Two conveyor screws meet at a bearing in the middle of the trough. This shaft joins them and runs in that bearing, among sand and grease.

With the bearing's centre as datum, the pipes' mouths lie 35 mm to each side. Behind each is a bush with a 40 mm bore, 140 mm deep. Two M12 bolts cross each bush in 12.5 mm holes, 95 and 155 mm from the datum, all in one plane. The bearing's hard iron shells have a 40.2 mm bore and reach 26 mm to each side.

The shaft passes up to 456 N m at 60 rpm in both directions, and bends under about 480 N m at the bearing. Both rise 2.2 times at starting. It must outlast several sets of shells. We build 120 a year.

One plain diameter of 39.9 mm serves both jobs: it slides into the bushes and leaves the 0.3 mm of play that the shells need for grease. With no steps, the shaft can be ground from end to end between centres, and either end fits either screw.

At the bearing, 480 N m on 6,240 mm³ gives 77 N/mm² of bending, and 456 N m gives 37 of torsion. At starting these become 169 and 80, about 220 combined. The cross holes nearest the bearing are weaker: the bending has faded there to about 250 N m, but on 2,920 mm³, and with the torque it comes to roughly 270 at starting. That is still under C45's yield of just over 300.

But the load stands still while the shaft turns, so the bending reverses 60 times a minute. Running at full torque, the same holes see 86 N/mm², and about 170 at their edges. Normalised C45 endures some 200 there, and the steady torsion uses up the rest. In C45 the shaft has no margin against fatigue: before it is made, the steel must change to 42CrMo4, quenched and tempered, which endures about 280.

The length is 350 mm, so each end fills its bush. Both ends have a 1.5 mm lead-in.

The journal is induction hardened before grinding, so that sand wears the replaceable shells first. The core stays tough.

CAD program (CadQuery, mm):

```python
"""Coupling shaft. Joins the two pipes; its hardened middle is the journal of the hanger, the bearing between them.

z runs along the shaft from one end, so the bearing's centre is at z = 175.
"""

from math import radians, tan
import cadquery as cq

BUSH_L = 140
CROSS_HOLE_D = 12.5
CROSS_HOLES = (60, 120)  # from each pipe end
SHAFT_D = 40
SPIGOT_D = SHAFT_D - 0.1  # slides in the pipe bushes and runs in the hanger
LEAD_IN = 1.5
CENTRE_D, CENTRE_ANGLE = 6.7, 60  # centre holes of the shafts
HANGER_GAP = 70  # between the pipes
COUPLING_SHAFT_L = 2 * BUSH_L + HANGER_GAP
COUPLING_SHAFT_HOLES = [COUPLING_SHAFT_L / 2 + side * (HANGER_GAP / 2 + at) for side in (-1, 1) for at in CROSS_HOLES]


def cone_depth(d, angle):
    """Of a drill's point or a centre hole."""
    return d / 2 / tan(radians(angle / 2))


def cross_holes(heights):
    """Coupling bolt holes, along X."""
    return (
        cq.Workplane("YZ")
        .pushPoints([(0, z) for z in heights])
        .circle(CROSS_HOLE_D / 2)
        .extrude(SHAFT_D, both=True)
    )


def turned_shaft(holes, d, length):
    """From z = 0, with lead-ins, centre holes and the holes of its cross bolts."""
    depth = cone_depth(CENTRE_D, CENTRE_ANGLE)
    return (
        cq.Workplane("XZ")
        .polyline([
            (0, depth),
            (CENTRE_D / 2, 0),
            (d / 2 - LEAD_IN, 0),
            (d / 2, LEAD_IN),
            (d / 2, length - LEAD_IN),
            (d / 2 - LEAD_IN, length),
            (CENTRE_D / 2, length),
            (0, length - depth),
        ])
        .close()
        .revolve(360, (0, 0, 0), (0, 1, 0))
        .cut(cross_holes(holes))
    )


result = turned_shaft(COUPLING_SHAFT_HOLES, SPIGOT_D, COUPLING_SHAFT_L)
```
